The last turning piece of a picking robot: grippers bolt to its lower face, and a universal joint drives it from above. Heights are from the tool face.
- Grippers: a central M5, or four M3 on a 14 mm circle; an 8 mm pilot, 2 high, and a 3 mm pin on the same circle. The spindle must be held still while a gripper is tightened.
- Two bearings, 8 x 22 x 7, from 8 to 22 high; their inner rings, 12.5 across, are clamped by a 2 mm spacer and a thin M8 x 0.75 nut, 4 high.
- The housing's lip, 19 mm bore, lies from 6.5 to 8 high; below it the room is 21 across, down to the housing's end at 3 high.
- Joint: 6 mm bore, mouth at 28.6, taking 9 mm of shaft; 2 mm cross pin at 33.1.
- Peak torque 0.8 N m; payload 15 N.
- 100 a year, handled daily.

Students change grippers often, so the threads should last and the face shouldn't rust: stainless 303, turned and threaded from bar in one piece.

The tool flange is 20 mm across and 6 mm thick. It carries the M5, the pilot recess, four blind M3 and the pin hole, drilled between two of the screws. An 18 mm step behind it closes the M3 holes, so no chips get from them into the bearings. Two flats, 17 mm apart and 3 mm high, take a thin spanner, such as a 2 mm cone spanner: between the housing and a gripper there are only 3 mm.

A 10 mm shoulder meets only the lower bearing's inner ring. The journal is 7.99 mm, so the rings slip on and the nut clamps them. A relief groove under the spacer ends the fine thread cleanly.

The top is a 5.97 mm stub, cross-drilled in a jig. Before the hole is counted, 0.8 N m there makes 16 x 800 / (3.14 x 5.97^3) = 19 MPa, so the size the joint asks for is ample.

The model, in build123d:

```python
"""Tool spindle. The tool face looks down and lies at z = -29.5; a height above it is z + 29.5."""

import math
from build123d import *

PITCH = {2: 0.4, 3: 0.5, 4: 0.7, 5: 0.8, 6: 1.0}
LEAD_IN = 0.4
SLIP = 0.03  # off a shaft or spigot that is pushed in by hand
TOOL_D, TOOL_T, TOOL_Z = 20, 6, -29.5
TOOL_PCD, TOOL_THREAD, TOOL_SCREW_THREAD = 14, 9, 4.5  # four blind M3 round a central M5
TOOL_PILOT_D, TOOL_PILOT_DEPTH, TOOL_PIN_D, TOOL_PIN_DEPTH = 8, 2, 3, 5  # H7 both, after ISO 9409-1, whose smallest flange is too large: they centre and clock the tool
TOOL_FLATS, TOOL_FLATS_H = 17, 3  # a spanner holds the spindle while a tool is tightened
TOOL_BACK_D, TOOL_BACK_H = 18, 1.3  # closes the holes behind, inside the housing's lip
SPINDLE_D = 8
SPINDLE_BEARING_W = 7
SPINDLE_JOURNAL = SPINDLE_D - 0.01  # about g6: the inner rings slip on, and the nut clamps them
SPINDLE_SEAT_Z = -21.5
SPACER_D = 12
SPACER_L = 2
NUT_T = 4
RELIEF_D = 6.8
RELIEF_W = 1.5
SPACER_Z = SPINDLE_SEAT_Z + 2 * SPINDLE_BEARING_W
STUB_Z = SPACER_Z + SPACER_L + NUT_T + 0.3
YOKE_L = 16
YOKE_BORE = 6
YOKE_PIN = 11.5
SPRING_PIN_D = 2
STUB_L, STUB_GAP = 9, 0.3  # every shaft end in a yoke; a shoulder stands off, so that the pin's holes line up
STUB_PIN = STUB_L - (YOKE_L - YOKE_PIN)  # from the shaft's end
SPINDLE_TOP = STUB_Z + STUB_GAP + STUB_L
DOWN = (Align.CENTER, Align.CENTER, Align.MAX)


def polar(radius, angle):
    return radius * math.cos(math.radians(angle)), radius * math.sin(math.radians(angle))


def core(d):
    """The tap drill of a metric coarse thread."""
    return round(d - PITCH[d], 2)


def drilled_depth(d, thread):
    return thread + 3 * PITCH[d]


def tapped_hole(d, thread, depth=None):
    """A thread in a tap drill's hole, at the current locations."""
    CounterBoreHole(core(d) / 2, d / 2, thread, depth or drilled_depth(d, thread))


def lead_in(d):
    """The chamfer at the mouth of a bore, at the current locations."""
    Cone(d / 2 - 0.1, d / 2 + LEAD_IN, LEAD_IN + 0.1, align=DOWN, mode=Mode.SUBTRACT)


def half_section(*points):
    """The half section of a turned piece, from (diameter, z) corners."""
    with BuildSketch(Plane.XZ) as section:
        Polygon(*[(d / 2, z) for d, z in points], align=None)
    return section.sketch


def underside(z):
    """A face that looks down, at that height; its y runs against the piece's."""
    return Plane((0, 0, z), x_dir=(1, 0, 0), z_dir=(0, 0, -1))


def pin_hole(z):
    """Drills across along y, for a yoke's spring pin."""
    with Locations(Plane.XZ * Pos(0, z)):
        Hole(SPRING_PIN_D / 2)


RELIEF_Z = SPACER_Z + SPACER_L - RELIEF_W
SPINDLE_PROFILE = [(TOOL_D - 2, TOOL_Z), (TOOL_D, TOOL_Z + 1), (TOOL_D, TOOL_Z + TOOL_T), (TOOL_BACK_D, TOOL_Z + TOOL_T), (TOOL_BACK_D, TOOL_Z + TOOL_T + TOOL_BACK_H), (SPACER_D - 2, TOOL_Z + TOOL_T + TOOL_BACK_H),
                   (SPACER_D - 2, SPINDLE_SEAT_Z), (SPINDLE_JOURNAL, SPINDLE_SEAT_Z), (SPINDLE_JOURNAL, RELIEF_Z),
                   (RELIEF_D, RELIEF_Z), (RELIEF_D, RELIEF_Z + RELIEF_W), (SPINDLE_D, RELIEF_Z + RELIEF_W), (SPINDLE_D, STUB_Z - 0.5), (SPINDLE_D - 1, STUB_Z),
                   (YOKE_BORE - SLIP, STUB_Z), (YOKE_BORE - SLIP, SPINDLE_TOP - LEAD_IN), (YOKE_BORE - SLIP - 2 * LEAD_IN, SPINDLE_TOP)]
TOOL_SCREWS = [polar(TOOL_PCD / 2, 45 + 90 * i) for i in range(4)]

with BuildPart() as spindle:
    revolve(half_section((0, TOOL_Z), *SPINDLE_PROFILE, (0, SPINDLE_TOP)), Axis.Z)
    pin_hole(SPINDLE_TOP - STUB_PIN)
    with Locations(underside(TOOL_Z)):
        tapped_hole(5, TOOL_THREAD)
        Hole(TOOL_PILOT_D / 2, TOOL_PILOT_DEPTH)
        lead_in(TOOL_PILOT_D)
        with Locations(*TOOL_SCREWS):
            tapped_hole(3, TOOL_SCREW_THREAD)
        with Locations((TOOL_PCD / 2, 0)):
            Hole(TOOL_PIN_D / 2, TOOL_PIN_DEPTH)
        with GridLocations(0, TOOL_FLATS + TOOL_D, 1, 2):
            Box(TOOL_D, TOOL_D, TOOL_FLATS_H, align=DOWN, mode=Mode.SUBTRACT)

result = spindle.part
```
